A glass lifter hangs from a crane and carries a control box on each side of its mast. This part holds one box. Datum: the upright's outer side face (x = 0, outward), the box's mid-height, and the plane of the box's back, which is level with the upright's rear face.

- The upright's side face is 101.6 mm deep, forward from the datum plane.
- The box is 312 mm wide and 310 mm high, starts at x = 3.5, and weighs about 7 kg.
- Its M6 threads are at x = 17.5 and 189.5, 140 mm above and below the middle.
- An 8 mm vacuum tube runs down at x = 38.5, 50.8 mm in front of the datum plane. It is held above and below the box by M16 cable glands, whose nuts are 22 mm across flats.
- One design must serve both sides of the mast.
- Outdoor use, with knocks in transport.
- 120 a year.

The box hangs out sideways, so I need depth where the part meets the upright and little at the tip. One 2.66 mm sheet of S235, laser cut and bent twice, gives that: a back plate with a flange along its top and bottom, 324 mm apart outside. The flanges reach 83 mm forward at the upright, which leaves a long weld on its 101.6 mm face, and taper toward the tip.

They keep full height out to about x = 75, nearly twice the tube's distance, so the 16.2 mm gland holes at x = 38.5 sit in full sheet. The tube then needs no clips of its own.

Behind the box the plate does little work. A window of 220 x 225 mm with 50 mm corners takes out about 1 kg and still leaves metal round the four 6.6 mm screw holes. Top and bottom are mirror images, so the same piece turned over fits the other side.

CAD program (FreeCAD, mm):

```python
"""Tray. The bracket of one control box: x runs outward from the upright."""

import math

import FreeCAD as App
import Part
from FreeCAD import Vector

TRAY_SHEET = 2.66
CLEAR = {4: 4.5, 5: 5.5, 6: 6.6, 8: 9, 10: 11}  # clearance holes, ISO 273
MAST_W = 315
MAST_FRONT = 17.5
UPRIGHT_D = 101.6
MAST_MID, MAST_BACK = MAST_FRONT + UPRIGHT_D / 2, MAST_FRONT + UPRIGHT_D
TRAY_W, TRAY_H, TRAY_FLANGE, TRAY_TIP = 312, 324, 78, 22
WINDOW_W, WINDOW_H, WINDOW_R, WINDOW_X = 220, 225, 50, 310
BOX_SCREW_X, BOX_SCREW_V = (175, 347), 140
RISER_X = 196  # the suction tubes run down here
X, Y, Z = Vector(1, 0, 0), Vector(0, 1, 0), Vector(0, 0, 1)


def outline(points, x_dir, y_dir):
    """A polygon on the plane of x_dir and y_dir; a third number rounds that corner."""
    corners = [x_dir * p[0] + y_dir * p[1] for p in points]
    bends = []  # start, middle and end of each corner
    for i, p in enumerate(points):
        corner = corners[i]
        if len(p) == 2:
            bends.append((corner, corner, corner))
            continue
        back = (corners[i - 1] - corner).normalize()
        ahead = (corners[(i + 1) % len(corners)] - corner).normalize()
        angle = back.getAngle(ahead) / 2
        length = p[2] / math.tan(angle)
        middle = corner + (back + ahead).normalize() * (p[2] / math.sin(angle) - p[2])
        bends.append((corner + back * length, middle, corner + ahead * length))
    edges = []
    for i, (start, middle, end) in enumerate(bends):
        edges.append(Part.LineSegment(bends[i - 1][2], start).toShape())
        if len(points[i]) > 2:
            edges.append(Part.Arc(start, middle, end).toShape())
    return Part.Face(Part.Wire(edges))


edge = MAST_W / 2
outer, inner = TRAY_H / 2, TRAY_H / 2 - TRAY_SHEET
bend = 2 * TRAY_SHEET  # outside radius, and the height where the flanges start
top = bend + TRAY_FLANGE

# the folded sheet, with both flanges at full height
section = [
    (-outer, top),
    (-outer, 0, bend),
    (outer, 0, bend),
    (outer, top),
    (inner, top),
    (inner, TRAY_SHEET, TRAY_SHEET),
    (-inner, TRAY_SHEET, TRAY_SHEET),
    (-inner, top),
]
tray = outline(section, Y, Z).extrude(X * TRAY_W)

# the taper of the flanges; the outline reaches past the sheet below and at the sides
taper = [
    (0, -TRAY_TIP),
    (TRAY_W, -TRAY_TIP),
    (TRAY_W, bend + TRAY_TIP, 3),
    (2 * (RISER_X - edge), top, 20),
    (0, top),
]
side_view = outline(taper, X, Z)
side_view.translate(Y * -TRAY_H)
tray = tray.common(side_view.extrude(Y * (2 * TRAY_H)))

x0, x1 = WINDOW_X - edge - WINDOW_W / 2, WINDOW_X - edge + WINDOW_W / 2
window = [
    (x0, -WINDOW_H / 2, WINDOW_R),
    (x1, -WINDOW_H / 2, WINDOW_R),
    (x1, WINDOW_H / 2, WINDOW_R),
    (x0, WINDOW_H / 2, WINDOW_R),
]
cuts = [outline(window, X, Y).extrude(Z * TRAY_SHEET)]
for x in BOX_SCREW_X:
    for side in (-1, 1):
        cuts.append(Part.makeCylinder(CLEAR[6] / 2, TRAY_SHEET, Vector(x - edge, side * BOX_SCREW_V, 0)))
gland = Vector(RISER_X - edge, -TRAY_H / 2, MAST_BACK - MAST_MID)
cuts.append(Part.makeCylinder(16.2 / 2, TRAY_H, gland, Y))  # gland M16, through both flanges

result = tray.cut(cuts)
Part.show(result)
```
